A robot arm of about 155 kg stands on a welded pedestal, and this part is the pedestal's top, 1,000 a year, used indoors. Measured from its centre, the arm's foot takes four M16 bolts on a 300 mm square and has 8 mm pin holes at the corners of a 248 mm square; below, four 50 mm square legs stand on a 370 mm square, joined by rails of the same tube whose inner faces lie 160 mm from the centre, and an air regulator hangs at the rear on two M5 screws at x 104 and 124, y -195. The arm tips the part with up to about 2,000 N m and twists it with 1,220 N m, and it must go back to the same place after a repair.

The top has to be weldable to the legs, flat under the foot and strong in its threads. I take S235 plate, laser cut and welded to the frame, then faced, drilled and tapped, so that weld distortion is removed before the holes are placed.

At 430 mm square it stands 5 mm beyond the legs, which leaves a ledge for the weld. Nuts under the foot bolts would not fit: an M16 nut's corners reach 13.9 mm from the bolt's middle, and the rails are 10 mm away. The bolts therefore thread into the plate, and 16 mm thickness gives them one diameter of thread. Tipping pulls each with about 2,000 / (2 x 0.3) = 3.3 kN.

Two reamed 8 mm holes at opposite corners, 12 mm deep, locate the foot. The M5 holes are blind, because a rail lies under them.

The part in build123d (millimetres):

```python
"""Stand top."""

import math
from typing import NamedTuple
from build123d import *

PITCH = {2.5: 0.45, 3: 0.5, 4: 0.7, 5: 0.8, 6: 1, 8: 1.25, 10: 1.5, 12: 1.75, 16: 2}
TAP_DRILL = {2.5: 2.05, 3: 2.5, 4: 3.3, 5: 4.2, 6: 5, 8: 6.8, 10: 8.5, 12: 10.2, 16: 14}
MARK_W, MARK_L = 4, 8  # zero slots: at an axis's zero, a gauge key enters the slots of both its links
RUN_OUT = 3  # pitches drilled beyond a blind thread
LEAD = 0.5  # lead-in of seats and spigots
Z = Vector(0, 0, 1)


def polar(r, angle, centre=(0, 0)):
    return centre[0] + r * math.cos(math.radians(angle)), centre[1] + r * math.sin(math.radians(angle))


def grid(w, h, centre=(0, 0)):
    return [(centre[0] + i * w / 2, centre[1] + j * h / 2) for i, j in ((1, 1), (-1, 1), (-1, -1), (1, -1))]


def pad(w, h, r, centre=(0, 0)):
    """The corner circles of a rounded rectangle."""
    return [(x, y, r) for x, y in grid(w - 2 * r, h - 2 * r, centre)]


def outline(circles, inset=0):
    """A face with straight sides round circles (x, y, r), anticlockwise; a negative r is a hollow."""
    rounds = [(Vector(x, y), r - inset) for x, y, r in circles]
    if len(rounds) == 1:
        return Face(Wire.make_circle(rounds[0][1], Plane(rounds[0][0])))
    sides = []
    for (a, ra), (b, rb) in zip(rounds, rounds[1:] + rounds[:1]):
        turn = math.atan2((b - a).Y, (b - a).X) - math.acos((ra - rb) / (b - a).length)
        out = Vector(math.cos(turn), math.sin(turn))
        sides.append((a + out * ra, b + out * rb))
    return Face(Wire([edge for (p, q), (n, _) in zip(sides, sides[1:] + sides[:1]) for edge in (Edge.make_line(p, q), Edge.make_tangent_arc(q, q - p, n))]))


def profile(points, plane=Plane.XY):
    """A polygon on a plane; a point's third number rounds that corner."""
    face = Face(Wire.make_polygon([p[:2] for p in points]))
    for x, y, r in (p for p in points if len(p) == 3):
        face = face.fillet_2d(r, [face.vertices().sort_by_distance((x, y, 0))[0]])
    return face.moved(plane.location)


def turned(points, plane=Plane.XY):
    """The body that a section of (radius, height) sweeps about the plane's normal."""
    with BuildPart() as body:
        revolve(profile(points, Plane.XZ), Axis.Z)
    return body.part.solid().moved(plane.location)


def drafted(plane, circles, *levels):
    """A body with that outline, through levels of (height, inset)."""
    with BuildPart() as body:
        loft([outline(circles, inset).moved(plane.offset(height).location) for height, inset in levels], ruled=True)
    return body.part.solid()


class Cut(NamedTuple):
    """Machined features of one face. kind: drill, tap, ream, pocket, seat (bored, with a lead-in) or mark (a radial slot). top and depth count from the face."""
    what: str
    kind: str
    d: float
    depth: float
    at: list = [(0, 0)]
    top: float = 0
    fine: float = 0  # a tap's pitch, if it isn't coarse

    pitch = property(lambda self: self.fine or PITCH[self.d])
    tap_drill = property(lambda self: self.d - self.fine if self.fine else TAP_DRILL[self.d])


def radial_slot(x, y):
    return [(*polar(side * (MARK_L - MARK_W) / 2, math.degrees(math.atan2(y, x)), (x, y)), MARK_W / 2) for side in (-1, 1)]


def machine(faces):
    """Takes the cuts of {name: (plane, cuts)} out of the part being built."""
    for plane, cuts in faces.values():
        tools = []
        for cut in cuts:
            r, top, end = cut.d / 2, -cut.top, -cut.depth
            if cut.kind == "mark":
                tools += [drafted(plane, radial_slot(*at), (end, 0), (top, 0)) for at in cut.at]
                continue
            wall = [(r + LEAD, top), (r, top - LEAD), (r, end)] if cut.kind == "seat" else [(r, top), (r, end)]
            if cut.kind == "tap":
                wall += [(cut.tap_drill / 2, end), (cut.tap_drill / 2, end - RUN_OUT * cut.pitch)]
            tool = turned([(0, top), *wall, (0, wall[-1][1])])
            tools += [tool.moved(plane.location * Pos(x, y)) for x, y in cut.at]
        add(tools, mode=Mode.SUBTRACT)


FOOT_BOLTS = grid(300, 300)
FOOT_DOWELS = grid(248, 248)
STAND_W = 430
STAND_TOP_T = 16
REGULATOR_X, DOWEL_DEPTH = 114, 12
REGULATOR_SCREWS = [(REGULATOR_X - 10, -195), (REGULATOR_X + 10, -195)]


class Flat(NamedTuple):
    """A plate from z = 0 up: its outline, what the laser cuts out of it, and what is drilled or tapped afterwards."""
    circles: list
    t: float
    windows: list = []
    cuts: list = []


STAND_TOP = Flat(pad(STAND_W, STAND_W, 3), STAND_TOP_T, cuts=[Cut("foot bolts", "tap", 16, STAND_TOP_T, FOOT_BOLTS), Cut("regulator", "tap", 5, 10, REGULATOR_SCREWS),
                                                                Cut("dowels", "ream", 8, DOWEL_DEPTH, FOOT_DOWELS[::2])])
flat = STAND_TOP

with BuildPart() as part:
    extrude(outline(flat.circles), flat.t, dir=Z)
    for window in flat.windows:
        extrude(outline(window), flat.t, dir=Z, mode=Mode.SUBTRACT)
    if flat.cuts:
        machine({"top": (Plane.XY.offset(flat.t), flat.cuts)})

result = part.part
```
